- Task: carry a toy quadcopter's propeller and turn it, at up to 8,500 rpm and 3.3 mN m, with 0.3 N of lift.
- Datum: the underside of the gear wheel; heights along the axis in mm.
- Gear wheel, plastic: height 0 to 3.4, bore 1.34. It must not slip.
- Ball bearings, bore 1.5: height 3.4 to 5.4 and 21.3 to 23.3. They slide on by hand during assembly, over an end of the shaft.
- Hub adapter, plastic: from 23.3 up. Its bore is 1.42 to height 27.1, then 1.34, and closes at 30.4. It must not slip either, and must be free to seat on the upper bearing before the shaft touches its end.
- Dust and damp grass; no oiling.
- 800,000 a year.

The difficulty is grip at both ends without spoiling the passage of the bearings. A knurl rolled on the full diameter would stand proud and not pass a 1.5 mm bore.

So both ends are stepped down to 1.40 mm over 3.3 mm, and the knurl raises them back to 1.48. That is 0.14 mm more than the 1.34 mm bores, yet it slips through the bearings. The length between is ground to 1.48 mm and reaches full size just below height 3.4, where the lower bearing begins.

Strength does not govern: 3.3 N mm in a 1.4 mm round is about 6 MPa of shear. The length is 30 mm, which leaves 0.4 mm under the end of the adapter's bore.

Stainless wire needs no plating in damp grass. Steps and 0.15 mm points are formed in one blow, which is fast and wastes no metal; knurling and centreless grinding follow.

CAD program (CadQuery, mm):

```python
"""Rotor shaft. Both ends are stepped down and diamond-knurled over SHAFT_KNURL, which raises them by 0.08, so that they still pass the bearings; the knurl is drawn plain"""

import math
import cadquery as cq

SHAFT_D = 1.48
SHAFT_L = 30
SHAFT_POINT = 0.15
SHAFT_KNURL = 3.3
SHAFT_END_D = 1.4
SHAFT_STEP_ANGLE = 25

r, end_r = SHAFT_D / 2, SHAFT_END_D / 2
journal = SHAFT_KNURL + (r - end_r) / math.tan(math.radians(SHAFT_STEP_ANGLE))

# The outline (radius, height) revolved about Z
shaft = (
    cq.Workplane("XZ")
    .polyline([
        (0, 0),
        (end_r - SHAFT_POINT, 0),
        (end_r, SHAFT_POINT),
        (end_r, SHAFT_KNURL),
        (r, journal),
        (r, SHAFT_L - journal),
        (end_r, SHAFT_L - SHAFT_KNURL),
        (end_r, SHAFT_L - SHAFT_POINT),
        (end_r - SHAFT_POINT, SHAFT_L),
        (0, SHAFT_L),
    ])
    .close()
    .revolve(360, (0, 0, 0), (0, 1, 0))
)

result = shaft
```
